A packer pumps this lever to wind strap onto a windlass: 200 N at the hand must give 37 Nm, and the far end must stay within 220 mm of the axis. Measured from the hub's axis, with x along the arm, y up and z from the ratchet wheel's middle, it turns on greased journals of 20 mm (positive z) and 16 mm, between supports at z 10.5 and -9.8, and straddles a wheel 36.8 mm across and 6.5 mm wide. It carries a pawl on a 5 mm pin, 34.5 mm out and 20 degrees above x, with a leaf spring held by an M4 screw, and a hardened cutter finger on the far side of the hub; a 12 mm roller runs on its underside at y 9, between x 72 and 92. A second pawl, on the tool's base, reaches the wheel from below between the lever's cheeks; the base stops the lever under its heel, at y -3 and x 29 to 32.5, and on its back, at y 25. We need 20,000 a year, to be gripped with gloves in damp halls.

Torque over hand force asks for 185 mm; the palm sits 187 mm from the axis, and there the arm swells into a ball knob 26.6 mm wide. Aluminium A380, die cast and parted along its middle plane, gives the knob, hub and arm in one shot; a slide cores the slot for wheel and pawl, about 7.8 mm wide.

The arm is 15 mm wide and 16 mm high, pocketed from both sides to a 3 mm web, which keeps the walls even and the metal at top and bottom. At the front of the pocket 200 N x 125 mm bends it to about 50 MPa. The heel and the pin hole are worse: I estimate local peaks of 170 MPa, so 200 N is the limit.

The underside at y 9 is straight and serves as the roller's track. A collar on the far face carries the cutter finger's ring and takes side thrust. The recess round it is up to 5.4 mm deep, where straight walls would drag in the die: they have 1.5 degrees of draft, opening toward the far face by up to 0.14 mm a side. The hub is bored 20 and 16 mm, the pin hole is reamed for a press fit, and powder coat covers the outside.

The model, in FreeCAD:

```python
"""Lever."""

import FreeCAD as App
import Part
from FreeCAD import Vector
from math import acos, atan2, cos, degrees, hypot, radians, sin, tan


def polar(r, angle, about=(0, 0)):
    return about[0] + r * cos(radians(angle)), about[1] + r * sin(radians(angle))


PAWL_PIN_D = 5
PIN_TIGHT = 0.02
SCREW_D, TAP_DEPTH = 4, 7  # M4
DRAFT, CORE_DRAFT = 1.5, 1
ARM_HALF, ARM_LOW, ARM_HIGH, ARM_EDGE = 7.5, 9, 25, 2
HUB_R, HUB_NEAR, HUB_FAR, HUB_BOSS = 23, 6.7, -8.9, 10
COLLAR_R, COLLAR_END = 11, -9.4  # carries the hook and takes the lever's side thrust
HEEL_X, HEEL_ANGLE, HEEL_R = 43, 50, 12
STOP_Y = -3
STOP_FROM = 29
THROAT_R = 7
BACK_ROUND = (13, ARM_HIGH - 5, 5)
SLOT_HALF = 3.9  # room for wheel and pawls
GATE_FLAT = (4, 5.6)
CORE_R, SCREW_POCKETS = 1.3, [[(39.3, 20.5), (41.6, 19.1), (42.4, 20.5)], [(50.2, 15), (53.3, 14.5), (53.3, 17.5)]]  # either side of the leaf's screw
WEB, EJECTOR_D, EJECTORS = 3, 5.5, [(49.5, 17), (155, 17)]
ARM_POCKET = [(61.5, 17, 5), (150, 13.5, 1.5), (150, 20.5, 1.5)]
KNOB_POCKET = [(160, 13.5, 1.5), (176, 23, 10), (185, 24, 6), (167, 32, -10), (160, 20.5, 1.5)]
KNOB = [(152, ARM_LOW, ARM_HIGH, ARM_HALF, ARM_EDGE), (157, 9, 25.1, 7.5, 2.1), (162, 9, 25.4, 7.7, 2.5), (167, 9, 26.6, 8.2, 3.5),
        (171.5, 9.1, 29.1, 9.3, 5.4), (176, 9.3, 33.1, 11.1, 8.4), (180.5, 9.8, 36.5, 12.6, 11), (185.5, 10.8, 37.8, 13.3, 12.2),
        (190.5, 12.2, 36.7, 12.2, 11.3), (194.3, 14.5, 34.4, 10, 9.3), (197.2, 17.8, 31.1, 6.7, 6.2), (198.8, 22, 27, 2.5, 2.2)]
SEAT_D = 20
STUB_D = 16
TIP_R = 18.4
PAWL_R = 5
PAWL_CIRCLE = 34.5
PAWL_ANGLE = 20
LEVER_PAWL_AT = polar(PAWL_CIRCLE, PAWL_ANGLE)
LEAF_SEAT, LEAF_SEAT_ANGLE = (44, 14), 150  # the screw's axis passes 8 mm outside the hub: room for the tap's chuck and the driver
LEAF_SEAT_L, ROOF_R = 14.5, 4  # the seat runs on past the screw and rounds into the slot's roof
RIM_START = 82
RIM_FROM = -3.7
RIM_INNER, HOOK_T = 15, 2.2
FINGER_END = 216


def belt_sides(wheels):
    """The angle at which each run of a belt faces outward, from each wheel to the next."""
    return [degrees(atan2(b[1] - a[1], b[0] - a[0]) - acos((a[2] - b[2]) / hypot(b[0] - a[0], b[1] - a[1])))
            for a, b in zip(wheels, wheels[1:] + wheels[:1])]


def belt(wheels, z=0):
    """The outline of a belt that runs anticlockwise round (x, y, r): r = 0 is a corner, r < 0 a hollow."""
    sides = belt_sides(wheels)
    edges = []
    for i, wheel in enumerate(wheels):
        r, before, after = wheel[2], sides[i - 1], sides[i]
        onward = wheels[(i + 1) % len(wheels)]
        if r != 0:
            turn = (after - before) % 360 - (360 if r < 0 else 0)
            arc = [Vector(*polar(r, angle, wheel), z) for angle in (before, before + turn / 2, after)]
            edges.append(Part.Arc(*arc).toShape())
        start, end = Vector(*polar(r, after, wheel), z), Vector(*polar(onward[2], after, onward), z)
        edges.append(Part.LineSegment(start, end).toShape())
    return Part.Wire(edges)


def core(wheels, start, end, draft):
    """A core that widens with its draft from the belt at height start to height end."""
    grow = abs(end - start) * tan(radians(draft))
    wide = [(x, y, r + grow) for x, y, r in wheels]
    return Part.makeLoft([belt(wheels, start), belt(wide, end)], True, True)


def drafted(wheels, end):
    """A body that narrows with the die's draft from the belt at height 0 to height end."""
    lean = abs(end) * tan(radians(DRAFT))
    sides = belt_sides(wheels)
    narrow = []
    for i, (x, y, r) in enumerate(wheels):
        if r == 0:
            half_turn = (sides[i] - sides[i - 1]) % 360 / 2
            narrow.append((*polar(-lean / cos(radians(half_turn)), sides[i - 1] + half_turn, (x, y)), 0))
        else:
            narrow.append((x, y, r - lean))
    return Part.makeLoft([belt(wheels), belt(narrow, end)], True, True)


def edges_at(shape, z):
    return [e for e in shape.Edges if abs(e.CenterOfMass.z - z) < 0.01]


def mirrored(shape):
    return shape.mirror(Vector(0, 0, 0), Vector(0, 0, 1))


def knob_section(x, low, high, half, radius):
    rise = half - radius
    inset = rise * tan(radians(DRAFT)) + radius / cos(radians(DRAFT))
    section = belt([(low, 0, 0), (low + inset, -rise, radius), (high - inset, -rise, radius),
                    (high, 0, 0), (high - inset, rise, radius), (low + inset, rise, radius)])
    # Stand the outline up across the arm: its x runs along Y, its y along Z
    section.Placement = App.Placement(Vector(x, 0, 0), App.Rotation(Vector(1, 1, 1), 120))
    return section


def rim_sector(grow):
    """The part of the hub that the hook's rim and finger take, as a belt."""
    return [(0, 0, grow), (*polar(40, RIM_START), grow), (-40, 40, grow), (*polar(40, FINGER_END), grow)]


def lever_slot():
    """The room for wheel and pawls between the cheeks, open underneath."""
    roof = polar(ROOF_R, LEAF_SEAT_ANGLE + 90, polar(LEAF_SEAT_L, LEAF_SEAT_ANGLE, LEAF_SEAT))
    low, high = [SLOT_HALF - y * tan(radians(CORE_DRAFT)) for y in (-70, 30)]
    corners = [(-70, -low), (-70, low), (30, high), (30, -high), (-70, -low)]
    gap = Part.Face(Part.makePolygon([Vector(-230, y, z) for y, z in corners])).extrude(Vector(460, 0, 0))
    outline = belt([(0, 0, TIP_R + 0.7), (-TIP_R - 0.9, -5, 0), (-30, -6, 0), (-30, -30, 0),
                    (*polar(-50, LEAF_SEAT_ANGLE, LEAF_SEAT), 0), (*roof, ROOF_R), (20, 17.5, ROOF_R)], -10)
    slot = Part.Face(outline).extrude(Vector(0, 0, 20)).common(gap)
    # Round the edges along both cheeks, except at the open underside
    return slot.makeFillet(0.6, [e for e in slot.Edges if abs(e.CenterOfMass.z) > 1 and e.BoundBox.YMax > -5.5])


def lever_casting():
    # The underside runs from the hub through a round throat to the stop, and up the heel
    underside = [(0, 0, HUB_R), (STOP_FROM - 0.5, STOP_Y - THROAT_R, -THROAT_R), (HEEL_X - (ARM_LOW - STOP_Y) / tan(radians(HEEL_ANGLE)), STOP_Y, 0),
                 (*polar(HEEL_R / cos(radians(HEEL_ANGLE / 2)), HEEL_ANGLE / 2 - 90, (HEEL_X, ARM_LOW)), -HEEL_R)]
    near = drafted([*underside, (160, ARM_LOW, 0), (160, ARM_HIGH, 0), BACK_ROUND], ARM_HALF)
    near = near.makeFillet(ARM_EDGE, [e for e in edges_at(near, ARM_HALF) if e.CenterOfMass.x < 159])
    near = near.cut(Part.makeBox(20, 100, 100, Vector(KNOB[0][0], -50, -50)))
    # On the far side the arm starts inside the raised hub
    far = (
        mirrored(near)
        .cut(Part.makeBox(50 + BACK_ROUND[0], 100, 20, Vector(-50, -50, -15)))
        .cut(Part.makeBox(50 + STOP_FROM + 1, 50, 20, Vector(-50, -50, -15)))
    )
    knob = Part.makeLoft([knob_section(*row) for row in KNOB], True, False, False, 8)
    lever = near.fuse(far).fuse(knob)

    # Hub: sunk on the strap side round a boss, raised on the far side, where the hook lies in it
    lever = lever.cut(Part.makeCone(29, 31, 2, Vector(0, 0, HUB_NEAR)))
    lever = lever.fuse(Part.makeCone(14.5, 14, HUB_BOSS - HUB_NEAR, Vector(0, 0, HUB_NEAR)))
    hub = drafted([*underside[:3], (*LEVER_PAWL_AT, PAWL_R + 1), BACK_ROUND], HUB_FAR)
    # The hook's recess opens toward the far face with the die's draft
    rim_floor, ring_floor = RIM_FROM + 0.2, HUB_FAR + HOOK_T + 0.1
    spread, down = 8 * tan(radians(DRAFT)), Vector(0, 0, -1)
    inner = Part.makeCone(RIM_INNER - 0.2, RIM_INNER - 0.2 - spread, 8, Vector(0, 0, rim_floor), down)
    ring = Part.makeCone(RIM_INNER + 0.3, RIM_INNER + 0.3 + spread, 8, Vector(0, 0, ring_floor), down)
    rim = core(rim_sector(0.2), rim_floor, rim_floor - 8, DRAFT).cut(inner)
    lever = (
        lever.fuse(hub)
        .cut(rim)
        .cut(ring)
        .fuse(Part.makeCone(COLLAR_R - 0.1, COLLAR_R, HOOK_T + 1, Vector(0, 0, COLLAR_END)))
    )

    # The gate is trimmed to a flat on the hub's front
    lever = lever.fuse(Part.makeBox(1, *GATE_FLAT, Vector(-HUB_R, -GATE_FLAT[0] / 2, -GATE_FLAT[1] / 2)))
    lever = lever.removeSplitter().cut(lever_slot())

    # Pockets on both sides
    for wheels in (ARM_POCKET, KNOB_POCKET):
        pocket = core(wheels, WEB / 2, WEB / 2 + 18, 2)
        pocket = pocket.makeFillet(0.8, edges_at(pocket, WEB / 2))
        lever = lever.cut(pocket).cut(mirrored(pocket))

    # Cored from the far side, round the boss of the leaf's screw
    for corners in SCREW_POCKETS:
        pocket = core([(*at, CORE_R) for at in corners], 2.5, 2.5 - (ARM_HALF + 3), 3)
        lever = lever.cut(pocket.makeFillet(0.8, edges_at(pocket, 2.5)))

    # Ejector marks
    for at in EJECTORS:
        lever = lever.cut(Part.makeCylinder(EJECTOR_D / 2, 1, Vector(*at, ARM_HALF - 0.3)))
    return lever


def leaf_seat():
    """Where the lever pawl's leaf is screwed down, in the lever."""
    return Vector(*LEAF_SEAT, 0), Vector(*polar(1, LEAF_SEAT_ANGLE + 90), 0)


def make_lever():
    seat, outward = leaf_seat()
    return (
        lever_casting()
        .cut(Part.makeCylinder(SEAT_D / 2, 12))
        .cut(Part.makeCylinder(STUB_D / 2, 12, Vector(0, 0, -12)))
        .cut(Part.makeCylinder((PAWL_PIN_D - PIN_TIGHT) / 2, 24, Vector(*LEVER_PAWL_AT, -12)))
        .cut(Part.makeCylinder(SCREW_D / 2, TAP_DEPTH, seat, outward * -1))
    )


result = make_lever()
Part.show(result)
```
